Two upright plates, one on each side of the fuel tank, join the wing tubes of a 25 kg unmanned aircraft to its pod frames; 48 are needed a year. Measured from the main wing tube's axis, forward positive, a 28 mm tube passes at 0 and a 12 mm tube ends in the plate at −108 mm, level with it. The firewall's front face is at −330 and the bulkhead's rear face at +230; slotted frames cross at −230, −126 and +16. An engine shelf 4 mm thick meets the plate at −259, its top 19.5 mm below the axis, and leads pass just above and below it. Tank pads, 40 by 20 mm, sit 20.5 mm above the axis at −156 and +158. A keel laps the outer face ahead of +174, 20 to 58 mm below the axis. At 3.8 g each plate takes 466 N from the main tube, near petrol.

The plate has to gather point loads from two tubes and spread them over five frames, so I want a deep, light web that bonds well. Birch plywood, 4 mm thick and laser-cut, does that, with varnish against petrol everywhere but on the bonded faces. The main tube presses on it with 466 / (28 × 4) = 4.2 MPa.

The web is 90 mm deep along the tank, which also backs the upper tank pads. Tabs 40 mm high enter the firewall and the bulkhead, and the plate passes through the three frames between. Both tube holes are 0.2 mm over size for epoxy.

Four slots of 64 by 44 mm lighten the middle of the web and stay clear of the tubes and pads. Behind the tank, a slot takes the engine shelf's tab, with one window above it and one below for the leads. The plate is flat and cut square, so one shape serves both sides.

The model, in CadQuery:

```python
"""Side plate. Carries the wing tubes and ties firewall, gear frames and bulkhead.

x runs forward and z up; the main tube's axis is at x = 122, z = 403.5, and the middle of the plate's thickness at y = 0.
"""

import cadquery as cq

PLY = 4  # thickness of this plate, the engine shelf and the bulkhead
SHIELD_X, SHIELD_T = -214, 0.3
FIREWALL_X = SHIELD_X + SHIELD_T
FIREWALL_T = 6
TANK_STOP_X = -108
BULKHEAD_X = 352
SIDE_Y, SIDE_Z, SIDE_TAB = 75, (345, 435), (368, 408)
TAB, SLOT_PLAY = 24, 0.2
WING_Z = 398
SPAR_X, SPAR_Z = 122, 5.5
CENTRE_SLEEVE = (28, 1.3, -170, 170)  # sleeve that doubles the main wing tube where the side plates bear on it
STUB_TUBE = (12, 1, SIDE_Y, 306)
STUB_TUBE_X = 14
ENGINE_Z = 396
SHELF_X, SHELF_Z = -166, ENGINE_Z - 12
SHELF_MID = (SHELF_X + TANK_STOP_X) / 2

rear, (low, high), (tab_low, tab_high) = FIREWALL_X + FIREWALL_T, SIDE_Z, SIDE_TAB
result = (
    cq.Workplane("XZ")
    .polyline([
        (FIREWALL_X, tab_low), (rear, tab_low), (rear, low + 14), (TANK_STOP_X - 10, low), (BULKHEAD_X, low), (BULKHEAD_X, tab_low),
        (BULKHEAD_X + PLY, tab_low), (BULKHEAD_X + PLY, tab_high), (BULKHEAD_X, tab_high), (BULKHEAD_X, high), (TANK_STOP_X - 10, high),
        (rear, high - 11), (rear, tab_high), (FIREWALL_X, tab_high),
    ])
    .close()
    .moveTo(SPAR_X, WING_Z + SPAR_Z)
    .circle(CENTRE_SLEEVE[0] / 2 + 0.1)
    .moveTo(STUB_TUBE_X, WING_Z + SPAR_Z)
    .circle(STUB_TUBE[0] / 2 + 0.1)
    .pushPoints([(x, (low + high) / 2) for x in (-56, 62, 195, 290)])
    .slot2D(64, 44)
    .moveTo(SHELF_MID, SHELF_Z - PLY / 2)
    .rect(TAB + SLOT_PLAY, PLY + SLOT_PLAY)
    .moveTo(SHELF_MID - 11, SHELF_Z + 22)
    .slot2D(56, 22)
    .moveTo(SHELF_MID, SHELF_Z - 17)
    .slot2D(40, 12)
    .extrude(PLY / 2, both=True)
)
```
